The wiring room at the back of a step motor has to be closed, and opened again if a lead is replaced.
- The housing's rear rim is 83.6 mm across. Three M3 screws with 6.2 mm lock washers sit on a 72 mm circle, at 30, 150 and 270 degrees.
- Round each screw a bare metal collar, 5.4 mm across, stands 0.65 mm above the rim. The part rests on these and takes its earth from them.
- Between the collars a 1 mm foam gasket, from 75.6 mm across to the rim's edge, is squeezed to 0.65 mm.
- Wires inside come within 0.8 mm of the collars' plane.
- Free depth behind the collars: 23 mm.
- Indoors, with dust, drips and knocks in handling. 5,000 a year.

With wires 0.8 mm away, nothing may stand inward, so the cover is a plain flat disc. It is 83.6 mm across, level with the rim, and covers the gasket's whole width.

It is blanked and pierced in one stroke of a compound die, which keeps the three holes true to the outline. The sheet is aluminium 5052-H32, 1.5 mm thick, flat and firm between screws that stand 62 mm apart.

The holes are 3.4 mm, which gives the M3 screws 0.2 mm all round and leaves 4.1 mm of metal to the edge. Tumbling takes off the burr that would cut the foam or a finger. The disc is then painted, with the seats on the collars masked, since the earth path runs through them.

The part in CadQuery (millimetres):

```python
"""Rear cover."""

import math
import cadquery as cq

HOUSING_REAR_D = 83.6
COVER_T = 1.5
COVER_CIRCLE = 72
COVER_ANGLES = (30, 150, 270)
COVER_HOLE = 3.4


def polar(radius, degrees):
    return radius * math.cos(math.radians(degrees)), radius * math.sin(math.radians(degrees))


def ring_of(diameter, angles):
    return [polar(diameter / 2, a) for a in angles]


cover = (
    cq.Workplane("XY")
    .circle(HOUSING_REAR_D / 2)
    .pushPoints(ring_of(COVER_CIRCLE, COVER_ANGLES))
    .circle(COVER_HOLE / 2)
    .extrude(COVER_T)
)

result = cover
```
